This is the central body of a servo motor, 600 a year, which holds the stator, joins two 70 mm square end plates and carries off the winding's 78 W. It reaches about 85 °C when the motor, whose brake adds 14 W, is bolted to a 254 × 254 × 6.35 mm aluminium plate in air of 25 °C. From its rear end, the stator (60.09 mm across, with a 2.5 mm tab to radius 31.5 at 30°) lies at 26.5 to 77.5 mm and enters from the front; the front plate's 60.45 mm spigot enters 3 mm at 118, and the rear plate's 58.95 mm spigot enters 2.5 mm at 0, with a 2.5 mm pin at radius 31 and 30°. Both plates have M3 screws at (±30.3, ±19.1) and (±19.1, ±30.3), M5 heads of 8.5 mm must reach the front plate at (±26.5, ±26.5), a label on the −x side takes 2 mm pins at y = ±19.1, 13 and 57 mm from the rear, and peak torque is 3.5 N m.

Fins, screw posts and corner channels all run the full length, so I extrude the section in 6063-T6, 68.6 mm square, and saw it to 118 mm. Each side has three ribs at 8 mm pitch and two posts for the M3 threads. The corner channels have a 4.8 mm radius, which lets the 8.5 mm heads through.

The bore is 60 mm only over the stator's 51 mm. Ahead of that it opens to 60.5, so the stator slides in freely and grips at the end; behind, it steps down to 59, a 0.5 mm shoulder that stops it. The housing is heated to 150 °C for this, which opens the bore by 0.18 mm. With the bore to H7 and a stator as small as 60.035 mm, the 0.09 mm grip can come down to 0.005 mm, and it loses about 0.04 mm when the motor is hot, so the stator goes in on heat-curing epoxy. A 2.9 mm keyway through the whole length takes both the tab and the rear plate's pin.

The label's holes start 13 mm from the end and clear the 9.5 mm deep screw holes.

The part in FreeCAD (millimetres):

```python
"""Finned housing."""

import math

import FreeCAD as App
import Part
from FreeCAD import Vector

LEAD_IN = 0.5
M3 = 3
M3_DRILL = 2.5
END_THREAD, END_DRILL = 7.5, 9.5  # depths of blind M3 holes
HOUSING_L = 118
SCREW_OUT = 30.3
SCREW_ASIDE = 19.1
FIN_SPAN, FIN_PITCH = 68.6, 8
FIN_TIP, FIN_TIP_R, FIN_FLANK = 1.6, 1, 65
INNER_GROOVE_DEPTH, INNER_GROOVE_R = 1.9, 2
OUTER_GROOVE_DEPTH, OUTER_GROOVE_R = 3.4, 3
POST_FROM, POST_TO, CHANNEL_R = 16.9, 21.7, 4.8
FRONT_BORE_D, STATOR_D, REAR_BORE_D = 60.5, 60, 59  # only the stator's own length is tight
STATOR_SEAT = 26.5  # the stator stops on the step to the rear bore
KEYWAY_ANGLE, KEYWAY_W, KEYWAY_TO, KEYWAY_R = 30, 2.9, 32.5, 0.4  # it clocks stator and rear plate to half a degree
RIVET_FROM, RIVET_PITCH = 13, 44
RIVET_D = 2
RIVET_DEPTH = 4.5
LAMINATIONS, LAMINATION_T = 102, 0.5
STACK_L = LAMINATIONS * LAMINATION_T
ORIGIN = Vector(0, 0, 0)
X, Z = Vector(1, 0, 0), Vector(0, 0, 1)


def corners(dx, dy):
    return [(sx * dx / 2, sy * dy / 2) for sx, sy in ((1, 1), (-1, 1), (-1, -1), (1, -1))]


END_SCREWS = corners(2 * SCREW_OUT, 2 * SCREW_ASIDE) + corners(2 * SCREW_ASIDE, 2 * SCREW_OUT)
RIVET_HOLES = corners(RIVET_PITCH, 2 * SCREW_ASIDE)
RIVETS = [(y, RIVET_FROM + RIVET_PITCH / 2 + z) for z, y in RIVET_HOLES]


def rounded_polygon(points):
    """A face in XY from corners (x, y, radius)."""
    arcs = []
    for i, (x, y, r) in enumerate(points):
        corner = Vector(x, y, 0)
        before = Vector(points[i - 1][0], points[i - 1][1], 0)
        after = Vector(points[(i + 1) % len(points)][0], points[(i + 1) % len(points)][1], 0)
        u = (before - corner).normalize()
        v = (after - corner).normalize()
        half_angle = u.getAngle(v) / 2
        tangent = r / math.tan(half_angle)
        middle = (u + v).normalize() * (r / math.sin(half_angle) - r)
        arcs.append((corner + u * tangent, corner + middle, corner + v * tangent))
    edges = []
    for i, (start, middle, end) in enumerate(arcs):
        edges.append(Part.LineSegment(arcs[i - 1][2], start).toShape())
        edges.append(Part.Arc(start, middle, end).toShape())
    return Part.Face(Part.Wire(edges))


def blind_thread(d, length, drill, depth):
    """A tapped hole into -z: the thread, and the drilled hole under it."""
    thread = Part.makeCylinder(d / 2, length, ORIGIN, -Z)
    return thread.fuse(Part.makeCylinder(drill / 2, depth, ORIGIN, -Z)).removeSplitter()


def fin_section():
    """The extrusion's outline: three ribs and two screw posts a side, and a channel behind each mounting hole."""
    half = FIN_SPAN / 2
    grooves = [(FIN_TIP / 2, FIN_PITCH - FIN_TIP / 2, INNER_GROOVE_DEPTH, INNER_GROOVE_R), (FIN_PITCH + FIN_TIP / 2, POST_FROM, OUTER_GROOVE_DEPTH, OUTER_GROOVE_R)]
    upper = []
    for start, end, depth, root in grooves:
        inset = depth / math.tan(math.radians(FIN_FLANK))
        upper += [
            (half, start, FIN_TIP_R),
            (half - depth, start + inset, root),
            (half - depth, end - inset, root),
            (half, end, FIN_TIP_R),
        ]
    upper.append((half, POST_TO, FIN_TIP_R))
    side = [(x, -y, r) for x, y, r in reversed(upper)] + upper + [(POST_TO, POST_TO, CHANNEL_R)]
    outline = []
    for _ in range(4):
        outline += side
        side = [(-y, x, r) for x, y, r in side]
    return rounded_polygon(outline)


def stepped_bore():
    """The bore from end to end, with its lead-ins."""
    front, stator, rear = FRONT_BORE_D / 2, STATOR_D / 2, REAR_BORE_D / 2
    stack_end = STATOR_SEAT + STACK_L
    profile = [
        (0, 0),
        (rear + LEAD_IN, 0),
        (rear, LEAD_IN),
        (rear, STATOR_SEAT),
        (stator, STATOR_SEAT),
        (stator, stack_end),
        (front, stack_end + 2 * LEAD_IN),
        (front, HOUSING_L - LEAD_IN),
        (front + LEAD_IN, HOUSING_L),
        (0, HOUSING_L),
        (0, 0),
    ]
    face = Part.Face(Part.makePolygon([Vector(r, 0, z) for r, z in profile]))
    return face.revolve(ORIGIN, Z, 360)


def keyway():
    """A tongue along +x, as long as the housing."""
    w = KEYWAY_W / 2
    outline = [(0, -w, KEYWAY_R), (KEYWAY_TO, -w, KEYWAY_R), (KEYWAY_TO, w, KEYWAY_R), (0, w, KEYWAY_R)]
    return rounded_polygon(outline).extrude(Vector(0, 0, HOUSING_L))


housing = fin_section().extrude(Vector(0, 0, HOUSING_L))
for tool in (stepped_bore(), keyway()):
    housing = housing.cut(tool.rotated(ORIGIN, Z, KEYWAY_ANGLE))

thread_down = blind_thread(M3, END_THREAD, M3_DRILL, END_DRILL)
thread_up = thread_down.rotated(ORIGIN, X, 180)
holes = [thread_down.translated(Vector(x, y, HOUSING_L)) for x, y in END_SCREWS]
holes += [thread_up.translated(Vector(x, y, 0)) for x, y in END_SCREWS]
holes += [Part.makeCylinder(RIVET_D / 2, RIVET_DEPTH, Vector(-FIN_SPAN / 2, y, z), X) for y, z in RIVETS]
housing = housing.cut(holes)

result = housing
Part.show(result)
```
